This piece joins the base of a kiosk robot to its upper column and holds the top of its sloping skirt. Ten are needed a year. Sizes are from the column's axis and the piece's top face.

- Below: four legs with M5 end threads at (±104, ±104).
- Above: four posts with M5 end threads at (±55, ±55).
- Also above: eight M4 screws of a deck at (±68, ±97) and (±86, ±86), and a 60 mm fan with four M4 screws on a 50 mm square, blowing up through the middle.
- Two cable looms pass at (-62, ±22) in grommets for a 20 mm hole.
- Four skirt panels slope at 48 degrees. Their inner faces lie 126.3 out at the top face's level. Each has M5 screws at -100, 0 and 100 along it, 34.5 down the slope.
- No nut can be held from behind once the skirt is on.
- Loads: 200 N of weight, and 44 N m of tilting from the posts.

One plate has to carry the posts inside the legs and also offer four sloping faces to the skirt. I cut it from 3 mm S235 and bend a flange down by 48 degrees on each side, then zinc plate it.

Tilting puts 44/0.208 = 211 N on each pair of legs, and the weight another 100 N. Over the 49 mm from leg to post that bends the plate with about 15 N m. Across the posts and the grommet holes some 202 mm of width is left, so the stress is about 50 MPa, well within the steel.

The flanges are 224 long on a 242 mm square plate, so neighbouring bends stay clear of each other at the corners. Between the screws they are scalloped, which leaves three tongues a side. Self-clinching nuts, M5 in the flanges and M4 in the plate, take the screws of the panels, the deck and the fan. A 57 mm hole matches the fan.

The part in FreeCAD (millimetres):

```python
"""Skirt frame. The origin is on the column's axis, on the plate's underside, 3 below its top face; z points up.
SKIRT_Z, DECK_Z, FRAME_TOP and FRAME_Z are heights above the robot's floor."""

import math
import FreeCAD as App
import Part
from FreeCAD import Vector

STEEL_T = 3
CLEAR = {2: 2.4, 3: 3.4, 4: 4.5, 5: 5.5, 8: 8.4}
CLINCH = {3: 4.2, 4: 5.4, 5: 6.4}  # holes for self-clinching nuts
GROMMET_HOLE = 20
SKIRT_HALF = 310
SKIRT_Z = 35
SLOPE = 48
HIGH_SCREWS = [(u, 240) for u in (-100, 0, 100)]
DECK_Z = 254
DECK_SCREWS = [(u * x, v * y) for x, y in ((68, 97), (86, 86)) for u in (-1, 1) for v in (-1, 1)]
STEEL_R = 4
BAY_R = 8
LEGS = [(x, y) for x in (-104, 104) for y in (-104, 104)]
POST = 55
POSTS = [(x, y) for x in (-POST, POST) for y in (-POST, POST)]
DECK_SPACER = 15
FRAME_TOP = DECK_Z - DECK_SPACER
FRAME_Z = FRAME_TOP - STEEL_T
FRAME_HALF, FRAME_FLANGE, FRAME_FLANGE_L = 121, 112, 44
FRAME_SCALLOP, FRAME_SCALLOPS = (72, 50), [(-50, 224), (50, 224)]  # out of the flanges between the screws: along the edge, up the slope
RISER_Y = 22
FRAME_GROMMETS = [(-62, RISER_Y), (-62, -RISER_Y)]
FAN_PITCH = 50
FAN_BORE = 57
QUARTERS = (0, 90, 180, 270)


def sin(angle):
    return math.sin(math.radians(angle))


def cos(angle):
    return math.cos(math.radians(angle))


def tan(angle):
    return math.tan(math.radians(angle))


def square_of(pitch):
    return [(x * pitch / 2, y * pitch / 2) for x in (-1, 1) for y in (-1, 1)]


def skirt_half(z):
    return SKIRT_HALF - (z - SKIRT_Z) / tan(SLOPE)


def skirt_face():
    """The inner face of a skirt panel: x along its lower edge, y up the slope."""
    turn = App.Rotation(Vector(0, 0, 1), 90) * App.Rotation(Vector(1, 0, 0), SLOPE)
    return App.Placement(Vector(SKIRT_HALF, 0, SKIRT_Z), turn)


def rounded_block(length, width, height, radius, x, y, z):
    """A block centred on x, y that stands on z, with its upright edges rounded."""
    box = Part.makeBox(length, width, height, Vector(x - length / 2, y - width / 2, z))
    upright = [e for e in box.Edges if e.BoundBox.ZLength > height / 2]
    return box.makeFillet(radius, upright)


def holes(d, points, z, depth, out=1):
    """Holes that run down from z at each point, from a little outside it."""
    return [Part.makeCylinder(d / 2, depth + out, Vector(x, y, z - depth)) for x, y in points]


def sloping_flange(z, half, y0, y1, length):
    """A flange on the +x side of a steel plate whose top is at z, bent down to lie behind the skirt's panel."""
    start = skirt_half(z) - (STEEL_R + STEEL_T) * tan(SLOPE / 2)
    inner, outer = STEEL_R, STEEL_R + STEEL_T

    def arc(radius, a, run=0):
        return Vector(start + radius * sin(a) + run * cos(a), y0, radius * cos(a) - STEEL_R - run * sin(a))

    section = Part.Wire([
        Part.makePolygon([arc(outer, 0), Vector(half, y0, STEEL_T), Vector(half, y0, 0), arc(inner, 0)]),
        Part.Arc(arc(inner, 0), arc(inner, SLOPE / 2), arc(inner, SLOPE)).toShape(),
        Part.makePolygon([arc(inner, SLOPE), arc(inner, SLOPE, length), arc(outer, SLOPE, length), arc(outer, SLOPE)]),
        Part.Arc(arc(outer, SLOPE), arc(outer, SLOPE / 2), arc(outer, 0)).toShape(),
    ])
    return Part.Face(section).extrude(Vector(0, y1 - y0, 0))


plate = rounded_block(2 * FRAME_HALF, 2 * FRAME_HALF, STEEL_T, 4, 0, 0, 0)
plate = plate.cut(
    holes(CLEAR[5], LEGS + POSTS, STEEL_T, STEEL_T + 1)
    + holes(CLINCH[4], DECK_SCREWS + square_of(FAN_PITCH), STEEL_T, STEEL_T + 1)
    + holes(FAN_BORE, [(0, 0)], STEEL_T, STEEL_T + 1)
    + holes(GROMMET_HOLE, FRAME_GROMMETS, STEEL_T, STEEL_T + 1)
)

cuts = holes(CLINCH[5], HIGH_SCREWS, 0, STEEL_T + 1)
cuts += [rounded_block(*FRAME_SCALLOP, STEEL_T + 2, BAY_R, u, v, -STEEL_T - 1) for u, v in FRAME_SCALLOPS]
panel = App.Placement(Vector(0, 0, -FRAME_Z), App.Rotation()) * skirt_face()
flange = sloping_flange(FRAME_TOP, FRAME_HALF, -FRAME_FLANGE, FRAME_FLANGE, FRAME_FLANGE_L)
flange = flange.cut([c.transformed(panel.toMatrix()) for c in cuts])

flanges = [flange.rotated(Vector(0, 0, 0), Vector(0, 0, 1), turn) for turn in QUARTERS]
result = plate.multiFuse(flanges).removeSplitter()
Part.show(result)
```
